A sensor box on an outdoor rover needs its left side, 200 a year, joined watertight to an aluminium floor, front and rear. In mm, with x aft of mid-wheelbase, y out from the centre plane and z above ground, all on the inside: the floor's edge is at y 174, z 377; front and rear plates follow y 198 from z 401 to 472 and then y 163 at z 526; the front plate stands at x −425 up to z 472 and leans back to −326 at the top, and the rear one runs from x 63 at the floor to 128 at z 472 and above. The removable roof, 3 kg with its lidar, needs a gasket seat at least 25 mm wide and M4 threads at y 148, x −308, −168, −28 and 112, and an air grille of 178 x 41 mm sits at x −141, z 432 with M3 screws 196 mm apart.

The end plates fix the profile, so what remains is how to make it with few joints. I fold the whole side from one 2 mm blank of 5052-H32, which bends without cracking and welds well. Only the edges towards floor, front and rear are then welded, and the shell is powder coated.

Three bends give four flats: a 45 degree strip up from the floor, the upright wall, the sloping shoulder, and a ledge turned inward at the top. The ledge is 28 mm wide to the inside corner of its bend, and the 26.9 mm of it that are flat are the gasket's seat. It also stiffens the long upper edge, which would otherwise be a bare 2 mm sheet under the roof's weight.

Four 7.1 mm holes in the ledge take pressed-in M4 standoffs, so the roof's screws find threads without loose nuts.

The grille's opening is 178.6 x 41.6 mm, 0.3 mm clear a side, with 2 mm corners and two 3.4 mm holes. It lies wholly in the upright flat, away from the bends.

The part in FreeCAD (millimetres):

```python
"""Box side left."""

import math

import FreeCAD as App
import Part
from FreeCAD import Vector

X, Y, Z = Vector(1, 0, 0), Vector(0, 1, 0), Vector(0, 0, 1)
CLEAR = {3: 3.4, 4: 4.5, 5: 5.5, 6: 6.6, 8: 9, 16: 16.4, 20: 20.5}
STANDOFF = {3: 4.2, 4: 7.1}
HEAVY_T = 6
DECK_Z = 360
RAIL_H = 15
RAIL_TOP = DECK_Z + RAIL_H
BOX_T, BOX_FRONT, BOX_REAR, BOX_Y = 2, -425, 128, 198
BOX_FLOOR, BOX_WAIST, BOX_TOP, BOX_CHAMFER = RAIL_TOP + BOX_T, 472, 526, 24
BOX_FLOOR_REAR, BOX_TOP_FRONT, BOX_TOP_Y, BOX_LEDGE = 63, -326, 163, 28
ROOF_SCREWS_X, ROOF_SCREW_Y = [-308, -168, -28, 112], 148
GRILLE_X = -141
GRILLE_Z = 432
GRILLE_L = 178
GRILLE_H = 41
GRILLE_PITCH = 196


def block(xs, ys, zs, radius):
    """A box between two values of x, y and z; its edges along y are rounded by radius."""
    box = Part.makeBox(xs[1] - xs[0], ys[1] - ys[0], zs[1] - zs[0], Vector(xs[0], ys[0], zs[0]))
    edges = [e for e in box.Edges if e.BoundBox.YLength > (ys[1] - ys[0]) / 2]
    return box.makeFillet(radius, edges)


def span(size, middle=0):
    return middle - size / 2, middle + size / 2


def pierce(d, points, along):
    """Cutters for holes through the sheet that the points lie on."""
    return [Part.makeCylinder(d / 2, 2 * HEAVY_T, point - along * HEAVY_T, along) for point in points]


def fold(t, levels):
    """Folded sheet, t thick, with its bends along x. Each level is the front x, rear x, y and z of a line on the inner face,
    and there is a flat between each two levels. The inner radius of the bends is t."""
    pairs = list(zip(levels, levels[1:]))
    runs = [Vector(0, b[2] - a[2], b[3] - a[3]) for a, b in pairs]
    normals = [run.cross(X).normalize() for run in runs]
    angles = [m.getAngle(n) for m, n in zip(normals, normals[1:])]
    setbacks = [0] + [t * math.tan(angle / 2) for angle in angles] + [0]

    # Each flat stops short of its bends
    solids, flats = [], []
    for k, (a, b) in enumerate(pairs):
        ends = (setbacks[k] / runs[k].Length, 1 - setbacks[k + 1] / runs[k].Length)
        low, high = [[p + (q - p) * f for p, q in zip(a, b)] for f in ends]
        flats.append((low, high))
        corners = [Vector(low[0], *low[2:]), Vector(low[1], *low[2:]), Vector(high[1], *high[2:]), Vector(high[0], *high[2:])]
        face = Part.Face(Part.makePolygon(corners + corners[:1]))
        solids.append(face.extrude(normals[k] * t))

    # Each bend is as long as the shorter of the two edges that it joins
    for k, angle in enumerate(angles):
        before, after = flats[k][1], flats[k + 1][0]
        up = normals[k]
        p = Vector(max(before[0], after[0]), *before[2:])
        q = Vector(min(before[1], after[1]), *before[2:])
        face = Part.Face(Part.makePolygon([p, q, q + up * t, p + up * t, p]))
        solids.append(face.revolve(p - up * t, X, math.degrees(angle)))

    return solids[0].multiFuse(solids[1:]).removeSplitter()


BOX_FLOOR_Y, BOX_KNEE, BOX_MOUTH_Y = BOX_Y - BOX_CHAMFER, BOX_FLOOR + BOX_CHAMFER, BOX_TOP_Y - BOX_LEDGE
BOX_KNEE_REAR = BOX_FLOOR_REAR + (BOX_REAR - BOX_FLOOR_REAR) * BOX_CHAMFER / (BOX_WAIST - BOX_FLOOR)


def make_box_side_right():
    levels = [(BOX_FRONT, BOX_FLOOR_REAR, BOX_FLOOR_Y, BOX_FLOOR), (BOX_FRONT, BOX_KNEE_REAR, BOX_Y, BOX_KNEE), (BOX_FRONT, BOX_REAR, BOX_Y, BOX_WAIST),
              (BOX_TOP_FRONT, BOX_REAR, BOX_TOP_Y, BOX_TOP), (BOX_TOP_FRONT, BOX_REAR, BOX_MOUTH_Y, BOX_TOP)]
    side = fold(BOX_T, levels)
    cutters = [block(span(GRILLE_L + 0.6, GRILLE_X), span(8, BOX_Y), span(GRILLE_H + 0.6, GRILLE_Z), 2)]
    cutters += pierce(CLEAR[3], [Vector(x, BOX_Y, GRILLE_Z) for x in span(GRILLE_PITCH, GRILLE_X)], Y)
    cutters += pierce(STANDOFF[4], [Vector(x, ROOF_SCREW_Y, BOX_TOP) for x in ROOF_SCREWS_X], Z)
    return side.cut(cutters)


part = make_box_side_right()

result = part.mirror(Vector(0, 0, 0), Y)
Part.show(result)
```
